When a gantry's cross axis overruns, its carriage must land on two polyurethane bumpers, 16 mm in diameter and 40 mm long. Your part holds them at one end of the travel. They must absorb 24 J over 13 mm of stroke, with a peak near 4 kN.

Heights are from the axis's base face, widths from its middle. The carriage offers flat metal from 44 to 59 mm high, 23 to 54 mm out. The part stands on a floor at 6 mm, where M5 screws come up 24.5 mm either side, in two rows 26 mm apart. They reach 10 mm into the part. The carriage must first touch the bumpers 20 mm in front of the nearer row. It must clear a 20 mm screw at 35 mm height, rails and their seats up to 32.5 mm high from 30 mm outward, and cables up to 12 mm high within 14 mm of the middle. A cover lies at 68 mm, falling to 63 mm at 47 mm out.

A bearing housing in the same channel passes the same obstacles. Volume: 400 a year.

The obstacles run straight along the axis, so a constant section clears them all. The bearing housing needs the same section, and one 6061 extrusion can serve both. This block is a 40 mm length of it, faced, drilled and tapped.

Two feet stand on the floor either side of a cable tunnel. Above them the block bridges the rails with 1 mm to spare and fills the room under the cover. A 27 mm hole passes the screw.

The bumpers sit 34 mm out and 51.5 mm high, square to the carriage's flat metal. Each is pressed into a 15.5 mm seat, only 4 mm long, at the bottom of a 27 mm deep hole. The rest of the hole is 20 mm wide, because a 16 mm bumper squeezed by 13 mm swells to about 20 mm.

That leaves 13 mm standing proud. When it is used up, the carriage meets the block's face. Four M5 threads, 11.5 mm deep, hold the feet.

The model, in OpenSCAD:

```openscad
/* Stop block. */

$fn = 96;

floor_z = 6;
axis = 35;
cover_top = 70;
cover_flat = 33;
cover_edge = 53;
cover_drop = 7;
block_half = 47;
keel = 29.5;
bridge = 33.5;
tunnel = 15;
hold = 5;
hold_y = 24.5;
hold_long = 16;
bumper = [34, 51.5];

cover_thick = 2;
shoulder = 27;  // here the screw passes through the shoulder's bore

// Long bumper
bumper_length = 40;
stroke = 13;
seat = 15.5;
held = 4;
room = 20;

// Stop
length = 40;
hold_x = [7, 33];

lead_way_top = 12.5;  // the tunnel's roof
hold_pitch = 0.8;
run_out = 2;  // pitches drilled under a blind thread

sides = [-1, 1];
eps = 0.01;

// A closed outline from its right half. A corner is [u, v, radius].
function whole(half) = concat(
    half,
    [for (i = [len(half) - 1 : -1 : 0]) [-half[i][0], half[i][1], half[i][2]]]
);

function unit(v) = v / norm(v);

// The points of the arc that rounds corner p between its neighbours a and b.
function arc(a, p, b, r, steps = 16) =
    let (
        u = unit(a - p),
        v = unit(b - p),
        half = acos(u * v) / 2,
        centre = p + unit(u + v) * r / sin(half),
        start = p + u * r / tan(half) - centre,
        from = atan2(start[1], start[0]),
        turn = sign(cross(p - a, b - p)) * (180 - 2 * half)
    )
    [for (i = [0 : steps])
        let (t = from + turn * i / steps)
        centre + r * [cos(t), sin(t)]];

function flat(c) = [c[0], c[1]];

// The face inside an outline, with its corners' radii.
module rounded(corners) {
    n = len(corners);
    polygon([
        for (i = [0 : n - 1])
            let (
                p = flat(corners[i]),
                r = corners[i][2],
                a = flat(corners[(i + n - 1) % n]),
                b = flat(corners[(i + 1) % n])
            )
            each (r > 0 ? arc(a, p, b, r) : [p])
    ]);
}

function cover_height(y) =
    cover_top - max(y - cover_flat, 0) * cover_drop / (cover_edge - cover_flat);

// The section shared with the bearing housing: it stands on the floor, bridges
// the cables and the rails, and fills the room under the cover.
bearing_block_outline = whole([
    [tunnel, lead_way_top, 2],
    [tunnel, floor_z, 0],
    [keel - 1, floor_z, 0],
    [keel, floor_z + 1, 0],
    [keel, bridge, 0.5],
    [block_half, bridge, 1],
    [block_half, cover_height(block_half) - cover_thick, 1],
    [cover_flat, cover_top - cover_thick, 0]
]);

module bumper_holes() {
    depth = bumper_length - stroke;
    for (a = sides)
        translate([length + eps, a * bumper[0], bumper[1]])
            rotate([0, -90, 0]) {
                cylinder(d = seat, h = depth + eps);
                // room to bulge
                cylinder(d = room, h = depth - held + eps);
            }
}

module foot_screws() {
    depth = hold_long - floor_z + 1.5;
    for (a = sides, x = hold_x)
        translate([x, a * hold_y, floor_z - eps]) {
            cylinder(d = hold, h = depth + eps);
            cylinder(d = hold - hold_pitch, h = depth + run_out * hold_pitch + eps);
        }
}

module block_profile() {
    rotate([90, 0, 90])
        linear_extrude(height = length)
            difference() {
                rounded(bearing_block_outline);
                translate([0, axis])
                    circle(d = shoulder);
            }
}

difference() {
    block_profile();
    bumper_holes();
    foot_screws();
}
```
